This gear sits above a servo's motor, on a fixed tower 6.6 mm across that hides the motor's pinion. A 1.5 mm steel pin rises from the tower's top, which is the datum and carries the gear's weight. An 8-tooth pinion, module 0.4, 20 degrees, teeth 0.8 mm thick, drives it from 9.0 mm away, between -4.5 and -2.3 mm; a wheel lies just below, at -4.5 mm. It drives a 28-tooth wheel, module 0.5, 22.5 degrees, teeth 0.636 mm thick, on that same neighbouring axis from +2.8 to +6.3 mm. Below this wheel, down to -2.15 mm, is a pinion of 4.0 mm radius. A fixed seat limits the height to +6.4 mm. Expect 0.09 N m at stall, 575 rpm, grease, and 200,000 gears yearly. Backlash: 0.05 mm in, 0.035 mm out.

The input mesh lies beside the tower and the output mesh above it, so the gear becomes a cup turned over the tower. Its 7.2 mm bore clears the tower by 0.3 mm all round, and its 1.2 mm roof rests on the tower's top.

The output pinion has 8 teeth and carries 0.09 / 0.002 = 45 N. That calls for PA6-GF30, injection moulded, with teeth 0.9 mm thick and full-round roots. A 5.6 mm hub backs their lower ends, where they leave the roof.

The cup is 9.3 mm outside, which leaves 0.35 mm to the neighbouring 4.0 mm pinion. The wheel has 37 teeth and is 1.85 mm thick, with 0.25 mm of air above and below it. Only the upper part runs on the pin, in a reamed 1.53 mm bore 6.3 mm long, enough to keep the overhanging wheel from tilting much.

The part in FreeCAD (millimetres):

```python
"""Second gear. Origin: on its axis, at the wheel's underside, 4.25 mm below the tower's top; the pinion points to +z.
The constants ending in _Z are heights above the servo's underside. Gear 2 is this one; gear 1 drives it, and it drives gear 3."""

import math
import FreeCAD as App
import Part
from FreeCAD import Vector


class Gear:
    def __init__(self, teeth, above, under):
        self.teeth, self.above, self.under = teeth, above, under


class Stage:
    def __init__(self, module, pressure_angle, thickness, backlash, pinion, wheel):
        self.module, self.pressure_angle, self.thickness = module, pressure_angle, thickness
        self.backlash, self.pinion, self.wheel = backlash, pinion, wheel


LEAD_IN, SMALL_LEAD_IN = 0.3, 0.15  # the small one where the wall has no room for more
ROOT_R = 0.4  # inside corners of the mouldings
TOWER_TOP_Z = 26.9
STAGE_2 = Stage(0.4, 20, 2, 0.05, Gear(8, 1.45, 0.3), Gear(37, 0.5, 0.98))  # gear 1 to gear 2
STAGE_3 = Stage(0.5, 22.5, 1.8, 0.035, Gear(8, 1.27, 0.34), Gear(28, 0.6, 0.95))  # gear 2 to gear 3
WHEEL_GAP = 0.25
GEAR_BORE_D = 1.53  # reamed: 0.025 of play on the m6 pins
GEAR_1_Z, GEAR_1_FACE, GEAR_2_FACE, GEAR_3_FACE = 21.3, 1.1, 1.85, 3.5
CUP_D, CUP_BORE_D, CUP_ROOF_T, CUP_HUB_D = 9.3, 7.2, 1.2, 5.6  # gear 2 stands on the tower
OUTPUT_FACE = 4.7
GEAR_2_Z = GEAR_1_Z + GEAR_1_FACE + WHEEL_GAP
OUTPUT_Z = GEAR_2_Z + GEAR_2_FACE + WHEEL_GAP
GEAR_3_WHEEL_Z = OUTPUT_Z + OUTPUT_FACE + WHEEL_GAP
GEARS_TOP_Z = GEAR_3_WHEEL_Z + GEAR_3_FACE
GEAR_2_H = GEARS_TOP_Z - GEAR_2_Z
CUP_DEPTH = TOWER_TOP_Z - GEAR_2_Z


def polar(radius, degrees):
    return Vector(radius * math.cos(math.radians(degrees)), radius * math.sin(math.radians(degrees)), 0)


def tapered(diameter, z, height, draft):
    """A round boss or core on the axis, with that diameter at z, narrowing upward by the draft angle."""
    return Part.makeCone(diameter / 2, diameter / 2 - height * math.tan(math.radians(draft)), height, Vector(0, 0, z))


def lead_in(diameter, z, way, size=LEAD_IN):
    """The chamfer at the mouth of a hole at that height; way is 1 if the hole goes up from there, -1 if down."""
    return Part.makeCone(diameter / 2 + size, diameter / 2, size, Vector(0, 0, z), Vector(0, 0, way))


def round_corner(part, z, diameter):
    """Rounds the inside corner that runs round the axis at that height, nearest that diameter."""
    rims = [e for e in part.Edges
            if isinstance(e.Curve, Part.Circle) and len(e.Vertexes) == 1 and abs(e.CenterOfMass.z - z) < 0.01]
    return part.makeFillet(ROOT_R, [min(rims, key=lambda e: abs(2 * e.Curve.Radius - diameter))])


def tip_radius(stage, gear):
    return stage.module * (gear.teeth / 2 + gear.above)


def teeth(stage, gear, thickness):
    """Involute teeth, one of them on +x; under the base circle a flank runs on toward the centre. Each root is one round, tangent to both flanks."""
    angle, radius, pitch = math.radians(stage.pressure_angle), stage.module * gear.teeth / 2, 360 / gear.teeth
    base, foot, tip = radius * math.cos(angle), radius - stage.module * gear.under, tip_radius(stage, gear)
    slope = lambda r: math.acos(min(base / r, 1))
    involute = lambda a: math.tan(a) - a
    half = lambda r: math.degrees(thickness / (2 * radius) + involute(angle) - involute(slope(r)))
    flank = [foot, *[base / math.cos(slope(foot) + (slope(tip) - slope(foot)) * f) for f in (0.35, 0.6, 0.82, 1)]]
    gap = math.radians(pitch / 2 - half(foot))
    root = foot * (math.cos(gap) - math.sin(gap) * math.tan(math.pi / 4 - (slope(foot) + gap) / 2))
    edges = []
    for at in (k * pitch for k in range(gear.teeth)):
        rising, falling = [polar(r, at - half(r)) for r in flank], [polar(r, at + half(r)) for r in reversed(flank)]
        run = [*rising, polar(tip, at), *falling, polar(root, at + pitch / 2), polar(foot, at + pitch - half(foot))]
        edges += [Part.Arc(*run[i:i + 3]).toShape() for i in range(0, len(run) - 2, 2)]
    return Part.Face(Part.Wire(edges))


def pinion(stage):
    return teeth(stage, stage.pinion, stage.module * stage.thickness)


def wheel(stage):
    return teeth(stage, stage.wheel, stage.module * (math.pi - stage.thickness) - stage.backlash)


def pin_bore(part, bottom, top):
    """Cuts a gear's bore, with the larger lead-in at the lower end, where the pin enters."""
    part = part.cut(Part.makeCylinder(GEAR_BORE_D / 2, top - bottom, Vector(0, 0, bottom)))
    part = part.cut(lead_in(GEAR_BORE_D, bottom, 1))
    return part.cut(lead_in(GEAR_BORE_D, top, -1, SMALL_LEAD_IN))


roof_z = CUP_DEPTH + CUP_ROOF_T
gear = wheel(STAGE_2).extrude(Vector(0, 0, GEAR_2_FACE))
gear = gear.fuse(tapered(CUP_D, GEAR_2_FACE, roof_z - GEAR_2_FACE, 2)).removeSplitter()
gear = gear.makeFillet(2 * ROOT_R, [e for e in gear.Edges if e.CenterOfMass.z > roof_z - 0.01])
gear = round_corner(gear, GEAR_2_FACE, CUP_D)

# the hub backs the pinion's teeth
gear = gear.fuse(tapered(CUP_HUB_D, roof_z, GEAR_2_H - GEAR_3_FACE - WHEEL_GAP - roof_z, 2)).removeSplitter()
gear = round_corner(gear, roof_z, CUP_HUB_D)
pinion_teeth = pinion(STAGE_3).translated(Vector(0, 0, roof_z)).extrude(Vector(0, 0, GEAR_2_H - roof_z))
gear = gear.fuse(pinion_teeth).removeSplitter()

gear = gear.cut(tapered(CUP_BORE_D, 0, CUP_DEPTH, 1))
gear = pin_bore(gear, CUP_DEPTH, GEAR_2_H)

result = gear
Part.show(result)
```
